Two flat sliders in a toy's leg drive lie on each other and must move 4.4 mm in opposite directions with every shaft turn. Each is 2.8 mm thick and has a window for whatever drives it, 10.16 mm wide along the travel and 14.96 mm across it; round the window both faces are sunk by 0.4 mm. The shaft is a steel hexagon, 3.0 mm across flats, carries up to 105 mN·m, and takes this part from its end, by hand. Measured from the shaft axis, with x along the sliders' travel, the part below has a 1.8 mm dog at (−2.9, −2.9) and the part above has one at (4.4, 0), up to 1.8 mm long. Between those two neighbours there is 5.36 mm of height. The part above is hollow underneath between radii of 2.8 and 5.7 mm, at least 1.4 mm deep, except for a boss of 3.6 mm round its dog. All three must end up in one fixed timing. Greased; 200,000 a year.

Two round discs, one above the other, do the work, each 10 mm across and set off by 2.2 mm, one each way. In the 10.16 mm windows that gives the 4.4 mm stroke with 0.16 mm of play. At full torque a disc pushes with 105 / 2.2 = 48 N at mid-stroke.

The hexagonal bore is 3.08 mm across flats, so the part slips on by hand, with a chamfer to find the shaft. On the thin side of a disc 1 mm of wall remains outside it, and 0.85 mm at the chamfer. A hexagon alone would allow six positions. The two blind holes for the dogs, 1.96 mm wide and 1.9 mm deep, allow one.

I mould it in PA6. The mould parts between the two discs, so both come out without slides and their running edges need no draft. The gate is on the upper face, away from those edges, at (2.2, 3.6). The part fills its height, but there the 0.5 mm that a gate may leave stands in the hollow of the part above.

The model, in build123d:

```python
"""Eccentric. Works the two sliders, which meet at PUSH_Z; z counts from the ground under the toy."""

from math import radians, tan
from build123d import *

LEAD_IN = 0.3
PLAY = 0.16
SHAFT_AF = 3.0
SHAFT_SLIP = 3.08
DOG_D, DOG_LONG, DOGS = 1.8, 1.8, ((-2.9, -2.9), (4.4, 0.0))  # of the part below and the part above; they time all three
THROW = 2.2
ECCENTRIC_D = 10.0
SLIDER, SLIDER_FOOT, SLIDER_SUNK = 2.8, 17.4, 0.4  # two more sliders lie under these two; their faces are sunk where the discs pass
PUSH_Z = SLIDER_FOOT + 3 * SLIDER
KEEPER_FOOT = PUSH_Z + SLIDER - SLIDER_SUNK + PLAY
Z = Vector(0, 0, 1)
ADD = Mode.ADD
CUT = Mode.SUBTRACT
ON_BASE = (Align.CENTER, Align.CENTER, Align.MIN)


def slope(angle):
    return tan(radians(angle))


def level(z):
    return Plane.XY.offset(z)


def rod(at, way, d, length, draft=0.0, mode=ADD):
    """A peg, boss or hole that starts with diameter d and narrows by its draft."""
    with Locations(Plane(origin=at, z_dir=way)):
        if draft:
            Cone(d / 2, d / 2 - length * slope(draft), length, align=ON_BASE, mode=mode)
        else:
            Cylinder(d / 2, length, align=ON_BASE, mode=mode)


def lead_in(at, way, d):
    """The chamfered mouth of a bore that runs from at along way."""
    rod(at, way, d + 2 * LEAD_IN, 2 * LEAD_IN, 45, mode=CUT)


def hexagon(af, z0, z1, turn=0.0, mode=CUT):
    with BuildSketch(level(z0)) as sketch:
        RegularPolygon(af / 2, 6, major_radius=False, rotation=turn)
    extrude(sketch.sketch, z1 - z0, mode=mode)


def slip_bore(foot, top):
    hexagon(SHAFT_SLIP, foot, top)
    lead_in((0, 0, top), -Z, SHAFT_AF + 0.3)


with BuildPart() as eccentric:
    rod((THROW, 0, PUSH_Z), Z, ECCENTRIC_D, KEEPER_FOOT - PUSH_Z)
    rod((-THROW, 0, PUSH_Z), -Z, ECCENTRIC_D, SLIDER)
    slip_bore(PUSH_Z - SLIDER, KEEPER_FOOT)
    for at, z, way in zip(DOGS, (PUSH_Z - SLIDER, KEEPER_FOOT), (Z, -Z)):
        rod((*at, z), way, DOG_D + PLAY, DOG_LONG + 0.1, mode=CUT)

result = eccentric.part
```
